Main white outer cover of a street robot, lowered over its mast. Datum: ground between the drive wheels; x rearward, z up; axle at z=160.

- Chassis corners to clear: x=±150, y=±193, z=602.
- Posts, M5, tops at z=647: (0,±100), (70,±70).
- End lips, M6, leaning 4 degrees: (±493,±88,139).
- Mast tube 50 square at (0,0), with a head plate 90 square on top and leads beside it. Lidar 103 across at (-114,0).
- Hand access from above: 150 x 240 round x=-305, under a hood with four 18 mm latches (x=-262 and -448, y=±155).
- Each end: four 19 mm sonars, at y=±92, z=216 and at y=±170, z=219.
- Rear: 22 mm knobs at y=±45 and a 16 mm socket between, z=379; four 8 mm charging sleeves at y=±23 and ±73, z=186.
- Top: 16 mm button at (118,-55), 12 mm aerial at (28,-135).
- Front: a fascia on the skin up to z=276, like the hood 222 to each side of the middle. The bumper on it has a 4 mm lead, through a grommet 21 across at (-493,0,139).
- Leads up to 3 mm: headlamps (-471,±241,226), tail lamps (465,±241,260), microphone (-177,0,642).
- Side panels' inner faces: y=±278. Mast covers start at z=652.
- Sun, rain, -10 to +40 °C. 200 a year.

A cover a metre long at 200 a year suits vacuum forming: one cheap tool and one draw. White ASA stands sun and rain. The skin is 3 mm on average. The draw thins the sheet: 1.0 m² of cover and 0.7 m² of waste down its two sides come from a base of 1.0 x 0.53 m, so the sheet starts at 3 x 1.7 / 0.53, or about 10 mm. It is blown into a bubble before the tool rises, as the top touches first and stays thickest. The mast covers leave the top 5 mm above the posts; the first draw must show that it keeps within that.

The shape follows the chassis. Its top corners lie √(150² + 442²) = 467 from the axle, so the skin is an arc of 500 about the axle. Crowned across at 1,050 to shed water, it is 479 inside at y=193 and clears those corners by 12. At its ends the arc runs down with 4 degrees of draft, which lets it off the tool and matches the lips. Flats there seat the parts at both ends.

An oval collar makes a level top at z=650 for mast, lidar, button and aerial. The sides stop at y=±267, inside the panels.

Everything else is routed or drilled afterwards: 100 square for the mast's head plate, with 5 to spare all round, and the leads, 106 round for the lidar, and 160 x 250 for a hand.

CAD program (build123d, mm):

```python
"""Shell."""

import functools
import math
from build123d import *

SIDES = (-1, 1)  # left, right
AXLE_Z = 160
WALL = 3  # formed covers
DRAFT, FORMED_R = 4, 5  # outer radius of formed edges
BODY_R, CROWN_R, CROWN_ANGLE = 500, 1050, 12  # top of the body, its crown across, and the crown's slope at the fenders
CHANNEL_S = 224  # the hood and the fascia lie between the fenders
FENDER = [(272, 400), (250, 472, 32), (231, 480, 8)]  # distance from the middle, radius, rounding
SHELL_S, SHELL_Z = 267, 90  # the shell's side and lower edges
DECK_Z = 650  # flat top round the mast
COLLAR_X, COLLAR_A, COLLAR_B, COLLAR_SLOPE = 10, 182, 148, 58
FLAT_R = 493  # flats for the bumper and the charging block
MAST_HOLE = 100
HATCH_X, HATCH_L, HATCH_W = -305, 160, 250  # service opening under the hood
HOOD_AIM = 139.5
HOOD_NUTS = [(HOOD_AIM + a, side * 155) for a in (-17, 17) for side in SIDES]  # angle, y
LATCH_HOLE = 18
END_BOLT_T, END_BOLT_S = -55, 88
SONAR_T, SONAR_FLAT_S, SONAR_CROWN, SONAR_D = 22, 92, (7, 170), 19
RELEASE_ANGLE = 26
RELEASE_S = 45
BUTTON_AT = (118, -55)
AERIAL_AT = (28, -135)
MIC_Z = 642
CHARGE_STRIP_S = 48
CHARGE_STRIP_T = -8
CHARGE_PITCH = 50
CHARGE_HOLE = 8.2
HEADLAMP_Z = 226
LAMP_LEAD_S, TAIL_LEAD_Z = 241, 260
LIDAR_X = -114
LIDAR_D = 103
LIDAR_HOLE = LIDAR_D + 3  # the lidar stands on the chassis, through the shell
SHELL_POSTS = [(0, -100), (0, 100), (70, -70), (70, 70)]
UP, DOWN = (Align.CENTER, Align.CENTER, Align.MIN), (Align.CENTER, Align.CENTER, Align.MAX)
AXLE = Axis((0, 0, AXLE_Z), (0, -1, 0))


def sin(a):
    return math.sin(math.radians(a))


def cos(a):
    return math.cos(math.radians(a))


def tan(a):
    return math.tan(math.radians(a))


def facing(point, z, x=None):
    """A place whose z axis points this way."""
    return Location(Plane(point, x, z) if x else Plane(point, z_dir=z))


def round_axle(r, angle):
    return r * cos(angle), AXLE_Z + r * sin(angle)


def above(points, z):
    return [Pos(x, y, z) for x, y in points]


def crown(y):
    return BODY_R - CROWN_R + math.sqrt(CROWN_R**2 - y * y)


def on_crown(angle, y, lift=0):
    """A place on the shell's top, square to it."""
    x, z = round_axle(crown(y), angle)
    lean = math.sqrt(1 - (y / CROWN_R) ** 2)
    return facing((x, y, z), (lean * cos(angle), y / CROWN_R, lean * sin(angle))) * Pos(0, 0, lift)


def on_flat(end, y=0, t=0, lift=0):
    """A place on the shell's front (-1) or rear (1) flat, t up from where the sweep ends; its y axis points up."""
    x, z = round_axle(FLAT_R, DRAFT)
    return facing((end * x, y, z), (end * cos(DRAFT), 0, sin(DRAFT)), (0, end, 0)) * Pos(0, t, lift)


def sonars(end, lift=0):
    angle, s = SONAR_CROWN
    on_sides = [on_crown(90 - end * (90 - angle), side * s, lift) for side in SIDES]
    return [on_sides[0], *(on_flat(end, side * SONAR_FLAT_S, SONAR_T, lift) for side in SIDES), on_sides[1]]


def end_bolts(end, lift=0):
    return [on_flat(end, side * END_BOLT_S, END_BOLT_T, lift) for side in SIDES]


def charge_bolts(lift):
    return [on_flat(1, side * CHARGE_STRIP_S + k * CHARGE_PITCH / 2, CHARGE_STRIP_T, lift) for side in SIDES for k in SIDES]


RELEASES = [on_crown(RELEASE_ANGLE, side * RELEASE_S) for side in SIDES]
INLET = on_crown(RELEASE_ANGLE, 0)


def shifted(corners, by, closed=True):
    """The corners of an outline whose edges are moved to their left."""
    points, out = [Vector(*c[:2]) for c in corners], []
    for k, p in enumerate(points):
        ways = [p - points[k - 1]] * (closed or k > 0) + [points[(k + 1) % len(points)] - p] * (closed or k < len(points) - 1)
        a, b = (Vector(-w.Y, w.X).normalized() for w in (ways[0], ways[-1]))
        out.append(p + (a + b) * (by / (1 + a.dot(b))))
    return [(p.X, p.Y) for p in out]


def outline(corners, inset=0):
    """A sketch through corners (u, v, and a radius if rounded), counter-clockwise, drawn in by inset."""
    points, turns = [Vector(p) for p in shifted(corners, inset)], []
    for k, p in enumerate(points):
        a, b = (points[k - 1] - p).normalized(), (points[(k + 1) % len(points)] - p).normalized()
        r = corners[k][2] - math.copysign(1, b.cross(a).Z) * inset if len(corners[k]) > 2 else 0
        half = a.get_angle(b) / 2
        turns.append((p + a * (r / tan(half)), p + (a + b).normalized() * (r / sin(half) - r), p + b * (r / tan(half))) if r > 0 else (p,))
    with BuildSketch() as sketch:
        with BuildLine():
            for last, turn in zip(turns[-1:] + turns, turns):
                if (last[-1] - turn[0]).length > 1e-4:
                    Line(last[-1], turn[0])
                if len(turn) > 1:
                    ThreePointArc(*turn)
        make_face()
    return sketch.sketch


def drill(d, places, depth=20, over=0):
    """Holes from each place down its z axis, in the part that is being built."""
    with Locations(*[at * Pos(0, 0, over) for at in places]):
        Cylinder(d / 2, depth + over, align=DOWN, mode=Mode.SUBTRACT)


def frustum(shape, plane, level, slope, reach, inset=0, rounding=0):
    """A pad (reach < 0) or the room of a hollow (reach > 0) with its flat end at level, as it is inset under the skin. shape(grow) gives the outline."""
    sense = math.copysign(1, reach)
    grow = sense * inset * tan(slope / 2)
    with BuildPart() as part:
        loft([(plane.offset(level - inset + h) * shape(grow + abs(h) / tan(slope))).face() for h in (0, reach)], ruled=True)
        if rounding:
            fillet(part.faces().sort_by(Axis(plane.origin, plane.z_dir * reach))[0].edges(), rounding + sense * inset)
    return part.part


def oval(a, b=None):
    def shape(grow):
        with BuildSketch() as sketch:
            Ellipse(a + grow, b + grow) if b else Circle(a + grow)
        return sketch.sketch
    return shape


def radial(angle):
    """The plane of the body's section: u is y, v the distance from the axle."""
    return Plane((0, 0, AXLE_Z), (0, 1, 0), (sin(angle), 0, -cos(angle)))


def swept(section, start=DRAFT, end=180 - DRAFT, legs=140):
    """A section swept round the axle; where it reaches the end of the arch it runs on downward."""
    with BuildPart() as part:
        revolve((radial(start) * section).faces(), AXLE, end - start)
        for angle, way in ((start, 1), (end, -1)):
            if angle in (DRAFT, 180 - DRAFT):
                extrude((radial(angle) * section).faces(), legs, dir=radial(angle).z_dir * way)
    return part.part


def arch(r):
    """The body's outline from the side, at this distance from the axle."""
    def shape(grow=0):
        x, z = round_axle(r + grow, DRAFT)
        foot = x + z * tan(DRAFT)
        with BuildSketch() as sketch:
            with BuildLine():
                ThreePointArc((x, z), (0, AXLE_Z + r + grow), (-x, z))
                Polyline((-x, z), (-foot, 0), (foot, 0), (x, z))
            make_face()
        return sketch.sketch
    return shape


def both_sides(half, apex):
    return [*half, apex, *[(-c[0], *c[1:]) for c in half[::-1]]]


def crown_line(s, lift=0, angle=CROWN_ANGLE):
    """A point on the tangent at which the crown's arc ends."""
    return s, BODY_R - CROWN_R + (CROWN_R + lift) / cos(angle) - s * tan(angle)


@functools.cache
def body(inset=0):
    """The white body's outer shape, or what lies inset under it; its middle is left open."""
    with BuildPart() as part:
        add(swept(outline(both_sides([(300, 310), *FENDER, (*crown_line(CHANNEL_S), 2)], (*crown_line(0), CROWN_R)), inset)))
        with Locations(Pos(0, 0, DECK_Z - inset), on_flat(-1, lift=-inset), on_flat(1, lift=-inset)):
            Box(600, 600, 50, align=UP, mode=Mode.SUBTRACT)
        add(frustum(oval(COLLAR_A, COLLAR_B), Plane((COLLAR_X, 0, 0)), DECK_Z, COLLAR_SLOPE, -50, inset, FORMED_R))
    return part.part


def lamp_leads():
    """Where the leads of the head and tail lamps pass through the fenders."""
    (s0, r0, _), (s1, r1, _) = FENDER[1:]
    r = r0 + (r1 - r0) * (LAMP_LEAD_S - s0) / (s1 - s0)
    return [facing((end * math.sqrt(r * r - (z - AXLE_Z) ** 2), side * LAMP_LEAD_S, z), (end, 0, 0)) for end, z in ((-1, HEADLAMP_Z), (1, TAIL_LEAD_Z)) for side in SIDES]


def shell_holes():
    return [
        (5.5, above(SHELL_POSTS, DECK_Z) + lamp_leads() + [facing((COLLAR_X - COLLAR_A - (DECK_Z - MIC_Z) / tan(COLLAR_SLOPE), 0, MIC_Z), (-1, 0, 0))]),
        (LATCH_HOLE, [on_crown(*p) for p in HOOD_NUTS]),
        (CHARGE_HOLE, charge_bolts(0)),
        (16.5, [*above([BUTTON_AT], DECK_Z), INLET]),
        (12.5, above([AERIAL_AT], DECK_Z)),
        (6.6, end_bolts(-1) + end_bolts(1)),
        (SONAR_D + 0.5, sonars(-1)),
        (SONAR_D, sonars(1)),
        (22.5, [*RELEASES, on_flat(-1, 0, END_BOLT_T)]),
    ]


with BuildPart() as shell:
    add(body())
    add(body(WALL), mode=Mode.SUBTRACT)
    with Locations((0, 0, SHELL_Z)):
        Box(1100, 2 * SHELL_S, 600, align=UP, mode=Mode.INTERSECT)
    extrude(Plane.XZ * arch(350)(), 300, both=True, mode=Mode.SUBTRACT)
    with BuildSketch(Plane.XY.offset(DECK_Z + 1)):
        RectangleRounded(MAST_HOLE, MAST_HOLE, 8)
        with Locations((HATCH_X, 0)):
            RectangleRounded(HATCH_L, HATCH_W, 25)
    extrude(amount=-300, mode=Mode.SUBTRACT)
    drill(LIDAR_HOLE, [Pos(LIDAR_X, 0, DECK_Z)], 8, 4)
    for d, places in shell_holes():
        drill(d, places, 8, 4)

result = shell.part
```
